A forward radar on a delivery drone needs a cover that rain cannot pass and radar can. It is also the aircraft's face, so it is painted in the livery colour. One each, 100 a year.

Datum: the front face of a flat, upright nose wall, on the centreline. z counts up from the arms' plane.
- Radar: 77 GHz, 44 wide, 64 high, centred at z 72. It stands 8 mm proud of the wall.
- Fixing: two 2.2 x 9.5 mm tapping screws come from behind through the 2 mm wall, at z 30 and z 114. No screw may show in front.
- The panel sits in an arched opening of the canopy, about 60 mm wide where its round top begins. A recess in the wall above begins at z 128. The wall starts at z 23; below that the deck's front edge, from z 0, carries on flush with it.
- Keep metal out of the radar's view.
- Air load is below 5 N.

Radar rules out metal and carbon, so the cover is a plain nylon shell with a metal-free paint. At 100 a year it is sintered in PA12, face up, and smoothed before painting.

The form is an upright oval, 55 mm wide, from z 15 to z 126. It leaves at least 2.5 mm to the arch on each side and stays below the recess. A depth of 14 mm with a 1.6 mm wall leaves 4.4 mm of air in front of the radar. The front edge is rounded to 3.5 mm.

Two 6 mm posts inside take the screws. They stand 7 mm above and below the radar, out of its way. After the wall the screws bite 7.5 mm deep, in 10 mm pilot holes.

Set dry on the wall and the deck, the 1.6 mm rim would let water creep under it to the radar. So the panel is bedded in neutral-cure silicone, which doesn't corrode the radar's contacts. A 1.5 mm bead goes on the whole rim, and a dab into the joint at z 23 on each side, where the rim crosses it, before the panel is screwed on. The bead holds enough to fill a gap of 1.1 mm under the rim. Whoever takes the panel off to reach the radar cuts the bead and lays a new one.

The wall thickness is a compromise. In nylon half a wave at 77 GHz is about 1.2 mm, so 1.6 mm reflects part of the signal. The loss, with paint, must be tested.

The model, in CadQuery:

```python
"""Nose panel. Radome of the forward radar."""

import cadquery as cq

ST22_PILOT = 1.7
WALL = 1.6  # also the width of the rim, which is bedded in silicone all round
PANEL_W, PANEL_LOW, PANEL_HIGH, PANEL_DEPTH = 55, 15, 126, 14
PANEL_SCREW_Z = (30, 114)


def form(wall):
    """The rounded slot form, drawn in by wall on the sides and the front."""
    return (
        cq.Workplane("XZ")
        .center(0, (PANEL_LOW + PANEL_HIGH) / 2)
        .slot2D(PANEL_HIGH - PANEL_LOW - 2 * wall, PANEL_W - 2 * wall, 90)
        .extrude(PANEL_DEPTH - wall)
        .faces("<Y")
        .edges()
        .fillet(3.5 - wall)
    )


screws = [(0, z) for z in PANEL_SCREW_Z]
posts = cq.Workplane("XZ").pushPoints(screws).circle(6 / 2).extrude(PANEL_DEPTH - 1)
holes = cq.Workplane("XZ").pushPoints(screws).circle(ST22_PILOT / 2).extrude(10)

panel = form(0).cut(form(WALL)).union(posts).cut(holes)

result = panel
```
